- A lid for the underside of a swinging arm's hub. It hides the head of the pivot pin and keeps dirt off the friction washer above.
- Datum: pivot axis and the hub's underside, heights upward.
- Seat in the hub: 24 mm bore, 5.3 deep, with a 0.3 mm chamfer at its mouth.
- Pin head inside: 21 mm across, from 1.6 to 3.8. It stands still while hub and lid turn round it, so they must not rub.
- Another arm's tip passes 1 mm below the hub, so nothing may stand proud.
- It is pushed in by hand at assembly and must come out again for service.
- No load but its own weight and shocks; indoors, splashed.
- 8,000 a year.

The lid has to hold in a plain bore without screws, so I let the material do it. A hard elastomer, TPE, moulded 24.3 mm across, is squeezed by 0.3 mm in the seat and can still be prised out.

It is a shallow cup, 4 mm high. The floor is 1.3 mm thick and ends 0.3 mm below the pin's head. The rim's inside is 21.6 mm, so even after the squeeze it stays clear of the head that it turns round. The rim stops 1.3 mm short of the seat's end, so it never keeps the lid from going in flush.

Trapped air would, if the lid were plain. An O-ring on the pin closes the seat above, and a plain rim closes it below when the lid still has 3 mm to go. Over these the lid sweeps 452 mm² x 3 mm = 1.36 cm³ of air into the 0.45 cm³ that is left. That is about 3 bar above atmosphere, or 136 N, which bulges the floor toward the passing arm or pushes the lid out again. So a vent groove runs down the lid's outside, 1 mm wide and 0.5 mm deep, from the underside to the top of the rim. It leaves 0.85 mm of the rim behind it, and the squeeze of 0.15 mm a side doesn't close it. Its price is a narrow slit that stays open in the underside and can let in a little fine dust or water.

A taper on the outer edge of the rim, over its last millimetre, leads it into the bore.

The part in OpenSCAD (millimetres):

```openscad
// Hub cap.

$fn = 180;

cap_d = 24;
cap_t = 1.3;
cap_h = 4;
pin_head_d = 21;
vent_w = 1;
vent_depth = 0.5;

outer = cap_d / 2 + 0.15;
inner = pin_head_d / 2 + 0.3;

blend_r = 0.5;                           // between the floor and the wall
wall_a = atan2(cap_h - cap_t, 0.05);     // slope of the inner wall
blend_x = inner - blend_r * tan(wall_a / 2);
blend_steps = 24;

module section() {
    polygon(concat(
        [[0, 0], [outer, 0], [outer, cap_h - 1], [outer - 0.45, cap_h], [inner + 0.05, cap_h]],
        [for (i = [blend_steps:-1:0])
            let (a = -90 + wall_a * i / blend_steps)
            [blend_x + blend_r * cos(a), cap_t + blend_r + blend_r * sin(a)]],
        [[0, cap_t]]
    ));
}

difference() {
    rotate_extrude() section();

    // the vent groove, over the full height, lets the air out of the seat
    translate([0, outer, 0])
        cube([vent_w, 2 * vent_depth, 3 * cap_h], center = true);
}
```
